Two track motors, a pump motor and the control board of a pool robot share this watertight box. 30,000 a year.

Origin mid-robot, x across, y along travel, z up; sizes in mm.

- Chassis: seat at z = 65; screws from below at (±142, ±24); slots 8.1 wide at x = ±120, to line up the shafts; a 7 mm hole midway between them. The seat is 3 thick, and all of these go through it.
- Track motors: 56 square flange, axis y = 0, z = 135, faces at x = ±130 on separate shims. Each is clamped through the end wall by a carrier with a 17 mm pilot, whose 17.5 × 2 O-ring seals at x = ±136.
- Lid: flat, from z = 168 up, with a spigot 3 deep just inside the walls and two ribs 5 deep beside the pump motor. The pump motor, 63 across and 90 long, hangs from it in the middle.
- Board: 166 × 64, lying at z = 74, centred on x = 39. A pouch of desiccant, 70 × 46 × 12, goes beside it.
- Room: x = ±155, y = ±49.
- 0.5 bar from outside; pool water.

Outside pressure and water settle the material. PP-GF30 takes up almost no water and is stiff enough for long flat walls, and one moulding has no seams to leak.

The walls are 3.5 mm thick. A long wall spans about 100 mm. As a plain strip it sees 0.05 × 100² / 8 = 62 N·mm per mm of width, or 31 MPa. Five outside ribs on each side, 56 mm apart and 4.6 mm high, make it about 1.8 times as stiff. But their edges lie 6.2 mm from the neutral axis, and the same load puts 62 × 56 × 6.2 / 356 = 60 MPa of compression there. PP-GF30 bears 80 MPa or so when cool, but only briefly; under a load that lasts for hours, run after run, about half of that is safe. The wall's fixed edges ease the stress, but they give too, so they can't be counted on to halve it. Each rib must therefore get another like it 10 mm to either side, clear of the clips, which brings the stress down to 62 × 56 × 5.9 / 631 = 32 MPa. The wall will still bow inward, and the pump motor is only 2 to 3 mm away, so the pressure test must check that gap.

The rim has a groove 3.9 mm wide and 2.3 mm deep for a 3 mm O-ring. Sixteen screws, one over each rib among them, and clips behind a bead keep the joint shut.

Slides form a 30 mm boss at each end with the seal's seat. Inside, ribs under the motor flanges stop them from turning. Two 8 mm pegs below fit the chassis's slots, and the box is filled through the middle of its floor.

CAD program (FreeCAD, mm):

```python
"""Motor box."""

import math
import FreeCAD as App
import Part
from FreeCAD import Vector

DRAFT = 1
DEEP = 0.6  # draft of deep cores
PILOT = 3.3
BOSS = 8.5
PILOT_S = 2.8
BOSS_S = 7.2
PULLEY_Z = 135
FLOOR = 3
CHANNEL_Z = 62
FOOT_X, FOOT_Y = 142, 24  # screws from below, through the chassis
DOWEL_X, DOWEL_D, DOWEL_L = 120, 8, 2.8  # pegs under the motor box, which line its shafts up with the pulleys
SPRUE_D = 5  # the stub between them, through which the box is filled
BOX_X, BOX_Y, BOX_Z, BOX_WALL = 132, 34.5, (CHANNEL_Z + FLOOR, 168), 3.5  # half the inside at the rim; heights of the underside and the rim; wall
RIM_X, RIM_Y, RIM, BEAD = 147, 44.5, 4.3, 1.2
LID_SCREW = (141.5, 38)
RIB_X, RIM_SCREW_Y = (-112, -56, 0, 56, 112), 43  # a screw over each rib holds the long sides down on the O-ring
END_SCREW_X = 140.5  # and one over each drive shaft holds the ends down
NOSE = 6  # from a motor's face to the head of its seal carrier
REGISTER_D = 17
BOARD_X = 39
BOARD_Z = 74
BOARD_HOLES = [(x, side * y) for x, y in ((-78.5, 15), (7, 27.5), (78.5, 27.5)) for side in (1, -1)]
POUCH_X, POUCH = -86, (70, 46, 12)  # of desiccant
SIDE = App.Placement(Vector(0, 0, 0), App.Rotation(Vector(1, 1, 1), 120))  # sketches on it are (y, z), and it faces +x


def outline(plan, z=0.0, inset=0.0):
    """A closed wire at height z around a rectangle (u0, u1, v0, v1, radius), moved inward by inset."""
    u0, u1, v0, v1, r = plan
    u0, u1, v0, v1 = u0 + inset, u1 - inset, v0 + inset, v1 - inset
    if not r:
        return Part.makePolygon([Vector(u0, v0, z), Vector(u1, v0, z), Vector(u1, v1, z), Vector(u0, v1, z), Vector(u0, v0, z)])
    r -= inset
    m = r * (1 - math.sqrt(0.5))  # from a side to the middle of a corner's arc
    return Part.Wire([
        Part.Arc(Vector(u0, v0 + r, z), Vector(u0 + m, v0 + m, z), Vector(u0 + r, v0, z)).toShape(),
        Part.LineSegment(Vector(u0 + r, v0, z), Vector(u1 - r, v0, z)).toShape(),
        Part.Arc(Vector(u1 - r, v0, z), Vector(u1 - m, v0 + m, z), Vector(u1, v0 + r, z)).toShape(),
        Part.LineSegment(Vector(u1, v0 + r, z), Vector(u1, v1 - r, z)).toShape(),
        Part.Arc(Vector(u1, v1 - r, z), Vector(u1 - m, v1 - m, z), Vector(u1 - r, v1, z)).toShape(),
        Part.LineSegment(Vector(u1 - r, v1, z), Vector(u0 + r, v1, z)).toShape(),
        Part.Arc(Vector(u0 + r, v1, z), Vector(u0 + m, v1 - m, z), Vector(u0, v1 - r, z)).toShape(),
        Part.LineSegment(Vector(u0, v1 - r, z), Vector(u0, v0 + r, z)).toShape(),
    ])


def rect(u0, u1, v0, v1, r=0):
    return (min(u0, u1), max(u0, u1), v0, v1, r)


def taper(height, draft=DRAFT):
    return abs(height) * math.tan(math.radians(draft))


def block(plan, z0, z1, draft=DRAFT, inset=0.0, at=App.Placement()):
    """An outline at z0, drawn to z1 with draft; a negative draft widens it."""
    if draft:
        solid = Part.makeLoft([outline(plan, z0, inset), outline(plan, z1, inset + taper(z1 - z0, draft))], True, True)
    else:
        solid = Part.Face(outline(plan, z0, inset)).extrude(Vector(0, 0, z1 - z0))
    return solid.transformed(at.toMatrix())


def post(d, z0, z1, u=0.0, v=0.0, draft=DRAFT, at=App.Placement()):
    """A round boss or core pin, d across at z0."""
    (bottom, r0), (top, r1) = sorted([(z0, d / 2), (z1, d / 2 - taper(z1 - z0, draft))])
    return Part.makeCone(r0, r1, top - bottom, Vector(u, v, bottom)).transformed(at.toMatrix())


def turned(corners, u=0.0, at=App.Placement()):
    """A section of (radius, z) corners, revolved."""
    points = [Vector(u + r, 0, z) for r, z in corners]
    section = Part.Face(Part.makePolygon(points + points[:1]))
    return section.revolve(Vector(u, 0, 0), Vector(0, 0, 1), 360).transformed(at.toMatrix())


def across(corners, y0, y1):
    """An outline in (x, z), drawn from y0 to y1."""
    points = [Vector(x, y0, z) for x, z in corners]
    return Part.Face(Part.makePolygon(points + points[:1])).extrude(Vector(0, y1 - y0, 0))


def along(plan, x0, x1, draft=0):
    """An outline in (y, z), drawn from x0 to x1."""
    return block(plan, x0, x1, draft, at=SIDE)


def paired(*shapes):
    """These features, and the same turned half round."""
    return [*shapes, *(shape.rotated(Vector(0, 0, 0), Vector(0, 0, 1), 180) for shape in shapes)]


def quad(u, v):
    return [(u, v), (-u, v), (-u, -v), (u, -v)]


SEAL_GROOVE = (1.7, 3.9, 2.3)  # from the inside, width, depth: for a cord of 3
MOTOR_FACE = BOX_X - 2  # of a gear motor's flange
GEAR_FLANGE = 56
FLANGE_RIB_Y = 18
SHAFT = App.Placement(Vector(0, 0, PULLEY_Z), SIDE.Rotation)  # of the right drive


def box_plan(out=0.0):
    return rect(-BOX_X - out, BOX_X + out, -BOX_Y - out, BOX_Y + out, 5 + out)


def rim_plan():
    return rect(-RIM_X, RIM_X, -RIM_Y, RIM_Y, 6)


def ring_seat(z, at=App.Placement(), d=REGISTER_D):
    """The hole for a seal carrier's pilot, with the seat of its O-ring in the face at z."""
    return turned([(0, z - 12), (d / 2 + 0.05, z - 12), (d / 2 + 0.15, z - 1.6), (11.2, z - 1.6), (11.2, z + 1), (0, z + 1)], at=at)


def side_screws():
    return [(x, side * RIM_SCREW_Y) for x in RIB_X for side in (1, -1)]


def side_boss(x, y, z0, z1):
    """The boss of a side screw, with its seam inside the rib."""
    return post(BOSS_S + 0.2, z0, z1, at=App.Placement(Vector(x, y, 0), App.Rotation(Vector(0, 0, 1), math.copysign(90, -y))))


def rim_screws():
    return side_screws() + [(side * END_SCREW_X, 0) for side in (1, -1)]


def foot_hollows():
    low = BOX_Z[0]
    return [hollow for x, y in quad(FOOT_X, FOOT_Y) for hollow in (post(PILOT, low - 1, low + 14.5, x, y, DEEP), block(rect(x * 0.945, x * 0.975, y - 2, y + 2), low - 1, low + 14.5))]


(low, top), (land, groove, deep) = BOX_Z, SEAL_GROOVE
box = block(box_plan(BOX_WALL), top, low, DEEP).fuse([block(rim_plan(), top, top - RIM)]).removeSplitter()
box = box.fuse([block(rect(x - 1.4, x + 1.4, -BOX_Y - 8, BOX_Y + 8), top - 1, low + 12, 0.5) for x in RIB_X]).removeSplitter()
box = box.fuse(paired(block(rect(-BOX_X, BOX_X, RIM_Y - 2.3, RIM_Y - 0.3), top - 1, top - RIM - BEAD))).removeSplitter()  # beads that the clips hook behind
box = box.fuse([post(BOSS, top - 1, top - 13, x, y) for x, y in quad(*LID_SCREW)] + [side_boss(x, y, top, top - 13) for x, y in side_screws()]).removeSplitter()
box = box.fuse(paired(turned([(2, low), (DOWEL_D / 2, low), (DOWEL_D / 2 - 0.03, low - 2), (DOWEL_D / 2 - 0.6, low - DOWEL_L), (2.05, low - DOWEL_L)], DOWEL_X))).removeSplitter()
box = box.fuse([post(SPRUE_D, low, low - DOWEL_L, draft=3)]).removeSplitter()
box = box.fuse(paired(post(30, BOX_X + 1, MOTOR_FACE + NOSE, at=SHAFT))).removeSplitter()
for y in (-FOOT_Y, FOOT_Y):  # feet
    box = box.fuse(paired(along(rect(y - 4.4, y + 4.4, low, low + 17), BOX_X, FOOT_X + 4.3, DEEP))).removeSplitter()
box = box.cut(block(box_plan(), top, low + BOX_WALL, DEEP))
for y in (-FLANGE_RIB_Y, FLANGE_RIB_Y):  # ribs that seat a gear motor's flange and keep it from turning
    box = box.fuse(paired(block(rect(MOTOR_FACE - 6, BOX_X + 1, y - 1.7, y + 1.7), low + 1, PULLEY_Z - GEAR_FLANGE / 2 - 0.05, DEEP))).removeSplitter()
pocket = rect(POUCH_X - POUCH[0] / 2, POUCH_X + POUCH[0] / 2, -POUCH[1] / 2, POUCH[1] / 2, 4)  # squeezes the pouch
box = box.fuse([block(pocket, low + 1, low + 14, inset=-1.4).cut(block(pocket, low + 1, low + 14, -DRAFT, 0.8))]).removeSplitter()
box = box.fuse([post(BOSS_S, low + 1, BOARD_Z, BOARD_X + x, y) for x, y in BOARD_HOLES]).removeSplitter()
box = box.cut([post(PILOT_S - 0.4, BOARD_Z, low + 2, BOARD_X + x, y, DEEP) for x, y in BOARD_HOLES])
box = box.cut(block(box_plan(land + groove), top, top - deep, 0).cut(block(box_plan(land), top, top - deep, 0)))
box = box.cut(paired(ring_seat(MOTOR_FACE + NOSE, SHAFT)))
box = box.cut(paired(across([(BOX_X + BOX_WALL, top - RIM - 1), (RIM_X + 1, top - RIM - 1), (RIM_X + 1, top - RIM + 0.2), (BOX_X + BOX_WALL, top - RIM)], -BOX_Y + 4, BOX_Y - 4)))  # draft for the side cores
box = box.fuse(paired(along(rect(-BOSS_S / 2, BOSS_S / 2, top - 13, top - RIM + 1), BOX_X, END_SCREW_X + BOSS_S / 2, DEEP))).removeSplitter()  # lugs of the end screws
box = box.cut([post(PILOT, top, top - 13, x, y, DEEP) for x, y in quad(*LID_SCREW)] + [post(PILOT_S, top, top - 11.5, x, y, DEEP) for x, y in rim_screws()] + foot_hollows())

result = box
Part.show(result)
```
